Please design the wheel that drives the last pinion of a steering servo, 8,000 a year. It takes 0.21 N m at stall and a third of that all day, at up to 490 rpm on 6 V in both directions, in grease.

Its driver is a hardened pinion of ten teeth, module 0.3, 20°, shift +0.4, at 7.65 mm centres; the ratio is 4.1.

The wheel is pressed from above on a solid, hardened pinion of ten teeth, module 0.4, shift +0.4. The upper end of that pinion has its teeth turned down to 4.2 mm over 2.3 mm of length, above a shoulder. Take the shoulder as zero height. Another gear turns 0.25 mm below it, and a third one 2.4 mm above it. The servo's output shaft, 6.5 mm thick, stands 9.8 mm from the wheel's axis.

Free play in this mesh reaches the steering, so keep it low, but the wheel must never bind.

The ratio gives 41 teeth, shifted by -0.4 to suit the pinion. Over the tips the wheel measures 12.66 mm and clears the output shaft by 0.22 mm.

At stall the teeth carry 0.21 N m / 6.15 mm = 34 N. I use most of the height, 2.1 mm of face, and still estimate 1,200 MPa on steel flanks; brass would see nearly 1,000 MPa, far too much for it. So the wheel is of 42CrMo4, turned, broached and hobbed while soft, then hardened and tempered to 40 HRC.

The hole is broached to the form of the pinion's cut-down teeth, 4.14 mm across their tops. That is 0.06 mm tight, which a solid pinion can bear, and the teeth carry the torque by form. A countersink on the underside leads the pinion in.

Hardening and pressing make the wheel grow slightly. Its teeth are therefore cut 0.02 mm thin, enough to keep the mesh free without much play.

The part in CadQuery (millimetres):

```python
"""Third wheel."""

import math
import cadquery as cq

PRESSURE_ANGLE, SHIFT, SHORT_TIP, BACKLASH = 20, 0.4, 0.87, 0.01
THIRD_BACKLASH = 0.02


class Gear:
    def __init__(self, module, teeth, shift, addendum=1, backlash=BACKLASH):
        self.module = module
        self.teeth = teeth
        self.shift = shift
        self.addendum = addendum
        self.backlash = backlash


THIRD_WHEEL = Gear(0.3, 41, -SHIFT, backlash=THIRD_BACKLASH)
THIRD_PINION = Gear(0.4, 10, SHIFT, SHORT_TIP)
THIRD_WHEEL_T = 2.1
BORE_LEAD = 0.15
WHEEL_PRESS = 0.06
BORED_WHEEL_PRESS = 0.035  # for pinions with a bore, which a tighter press would close; not used here, as this wheel's pinion is solid


def pitch_d(gear):
    return gear.module * gear.teeth


def tip_d(gear):
    return gear.module * (gear.teeth + 2 * gear.shift + 2 * gear.addendum)


def root_d(gear):
    return gear.module * (gear.teeth + 2 * gear.shift - 2.5)


def seat_d(pinion):
    """Where the wheel sits, the pinion's teeth are turned down to half their height."""
    return round((tip_d(pinion) + root_d(pinion)) / 2, 1)


def pilot_d(pinion):
    """The drilled hole in a wheel, before it is broached for its pinion."""
    return round(root_d(pinion) + 0.15, 1)


def polar(radius, angle):
    return radius * math.cos(math.radians(angle)), radius * math.sin(math.radians(angle))


def flank(gear, inner_d, outer_d):
    """One flank of a tooth, from inside to outside: radius, and degrees from the tooth's middle."""
    pressure = math.radians(PRESSURE_ANGLE)
    base = pitch_d(gear) / 2 * math.cos(pressure)
    thickness = gear.module * (math.pi / 2 + 2 * gear.shift * math.tan(pressure)) - gear.backlash
    start, points = max(base, inner_d / 2), []
    for k in range(5):
        radius = start + (outer_d / 2 - start) * (k / 4) ** 1.5
        roll = math.acos(base / radius)
        half = thickness / pitch_d(gear) + math.tan(pressure) - pressure - math.tan(roll) + roll
        points.append((radius, math.degrees(half)))
    return points


def toothed(gear, inner_d=None, outer_d=None):
    """The outline of a gear, with a tooth on +x."""
    inner_d, outer_d = inner_d or root_d(gear), outer_d or tip_d(gear)
    side, step = flank(gear, inner_d, outer_d), 360 / gear.teeth
    foot, (knee, foot_half), (tip, tip_half) = inner_d / 2, side[0], side[-1]
    outline = cq.Workplane("XY").moveTo(*polar(foot, -foot_half))
    for middle in (k * step for k in range(gear.teeth)):
        rising = [polar(radius, middle - half) for radius, half in side]
        falling = [polar(radius, middle + half) for radius, half in reversed(side)]
        if knee > foot:
            outline = outline.lineTo(*rising[0])
        outline = (
            outline.spline(rising[1:], includeCurrent=True)
            .threePointArc(polar(tip, middle), polar(tip, middle + tip_half))
            .spline(falling[1:], includeCurrent=True)
        )
        if knee > foot:
            outline = outline.lineTo(*polar(foot, middle + foot_half))
        outline = outline.threePointArc(polar(foot, middle + step / 2), polar(foot, middle + step - foot_half))
    return outline.close()


def pinion_socket(pinion):
    """What is broached in a wheel: the stub teeth of its pinion, whose tops bite in like a knurl."""
    press = WHEEL_PRESS if pinion == THIRD_PINION else BORED_WHEEL_PRESS
    return dict(gear=pinion, inner_d=pilot_d(pinion), outer_d=seat_d(pinion) - press)


def turned(*points):
    """A round body about z, from its half section (radius, z)."""
    return cq.Workplane("XZ").polyline(points).close().revolve(360, (0, 0), (0, 1))


def countersink(d, way):
    """A 90 degree cone with its mouth on z = 0; way is 1 if it runs up, -1 if down."""
    return turned((0, 0), (d / 2, 0), (0, way * d / 2))


gear = THIRD_WHEEL
thickness = THIRD_WHEEL_T
pinion = THIRD_PINION
mouth_z = 0

wheel = (
    toothed(gear)
    .extrude(thickness)
    .cut(toothed(**pinion_socket(pinion)).extrude(thickness))
    .cut(countersink(seat_d(pinion) + BORE_LEAD, -1 if mouth_z else 1).translate((0, 0, mouth_z)))
)

result = wheel
```
